For the elbow of a bench robot, 1,000 a year, a housing must hold a frameless motor's stator, 50 mm across and 22 mm long, on the same axis as its rotor. It stands on an adapter with a spigot of 50.03 mm, 2 mm high; from that adapter's face the stator begins 4 mm up, and the shaft's upper bearing, 26 x 5 mm, begins 29.5 mm up and is pushed upward with 60 N. Eight M3 screws on a 64 mm circle pass through it and clamp the reducer below, which is 70 mm across and passes on 18 N m at its peak; an encoder head is screwed on top with M3 at 21 mm either side of the axis, and a 4 mm motor lead has to come out at the top.

Stator, bearing and spigot must share an axis, so they all sit in bores of one turned 6061 piece.

The stator is bonded in a 50.04 mm bore against a shoulder 2 mm wide. The same bore fits the adapter's spigot with 0.01 mm of play. The wall is 2.5 mm, and aluminium leads the winding's heat away.

The upper bearing is bonded in its own seat under a 3 mm lip, which takes the 60 N. The end wall is 8 mm thick there, enough for the encoder's threads, 5 mm deep.

The foot is a flange 4 mm thick and 69.5 mm across, under the eight screw heads. At the screws' radius the peak torque is 18 / 0.032 = 560 N, which their clamping carries by friction. The body is 55 mm across and leaves 1.7 mm beside each head. A 4.8 mm hole in the end wall lets the lead out.

CAD program (CadQuery, mm):

```python
"""Elbow motor housing. Heights count from the face that the reducer stands on; the adapter's face, on which the housing stands, is at z = 24.5."""

import cadquery as cq

SIDES = (1, -1)
PITCH = 0.5  # M3
CLEARANCE = 3.4  # M3
PLAY = 0.04
PRESS = 0.02
LEAD_IN = 0.5

outside = 70  # reducer
circle = 64
bolts = 8
ring = 14  # height of the crossed-roller bearing
hat = 2.5  # flexspline's flange
bearing = (17, 26, 5)  # bore, outside, width
stator = (50, 30, 22)  # outside, bore, length

ADAPTER_T = 8
MOTOR_FLANGE = 4
ENCODER_EARS = 21

top = ring + hat
motor = top + ADAPTER_T
stator_z = motor + MOTOR_FLANGE
upper = stator_z + stator[2] + 3.5
roof = upper + bearing[2] + 3
lead_hole = stator[0] / 2 - 4.5


def motor_housing_blank():
    """The stator and the rotor's upper bearing are bonded in."""
    bore = (stator[0] + PLAY) / 2
    flange = (outside - 0.5) / 2
    body = (stator[0] + 5) / 2
    seat = (bearing[1] + PRESS) / 2
    stop = stator_z + stator[2]
    shoulder = upper + bearing[2]
    return (
        cq.Workplane("XZ")
        .polyline([
            (bore + LEAD_IN, motor),
            (flange - 0.3, motor), (flange, motor + 0.3),
            (flange, stator_z - 0.3), (flange - 0.3, stator_z),
            (body, stator_z),
            (body, roof - 1), (body - 1, roof),
            (seat - 2 + 0.3, roof), (seat - 2, roof - 0.3),
            (seat - 2, shoulder), (seat, shoulder),
            (seat, upper + LEAD_IN), (seat + LEAD_IN, upper),
            (bore - 2, upper), (bore - 2, stop), (bore, stop),
            (bore, motor + LEAD_IN),
        ])
        .close()
        .revolve(360, (0, 0, 0), (0, 1, 0))
    )


def tapped(m, depth):
    """A blind tapped hole, down from the origin, with the drill's point."""
    core = m - PITCH
    drill_depth = depth + 3 * PITCH
    return (
        cq.Workplane("XZ")
        .polyline([
            (0, 0), (m / 2, 0), (m / 2, -depth), (core / 2, -depth),
            (core / 2, -drill_depth), (0, -drill_depth - 0.3 * core),
        ])
        .close()
        .revolve(360, (0, 0, 0), (0, 1, 0))
    )


part = motor_housing_blank()

# bolts
part = (
    part.copyWorkplane(cq.Workplane("XY", origin=(0, 0, stator_z)))
    .polarArray(circle / 2, 0, 360, bolts)
    .hole(CLEARANCE, MOTOR_FLANGE)
)

# encoder
for x in SIDES:
    part = part.cut(tapped(3, 5).translate((x * ENCODER_EARS, 0, roof)))

# leads
part = (
    part.copyWorkplane(cq.Workplane("XY", origin=(0, 0, roof)))
    .pushPoints([(0, -lead_hole)])
    .hole(4.8, roof - upper)
)

result = part
```
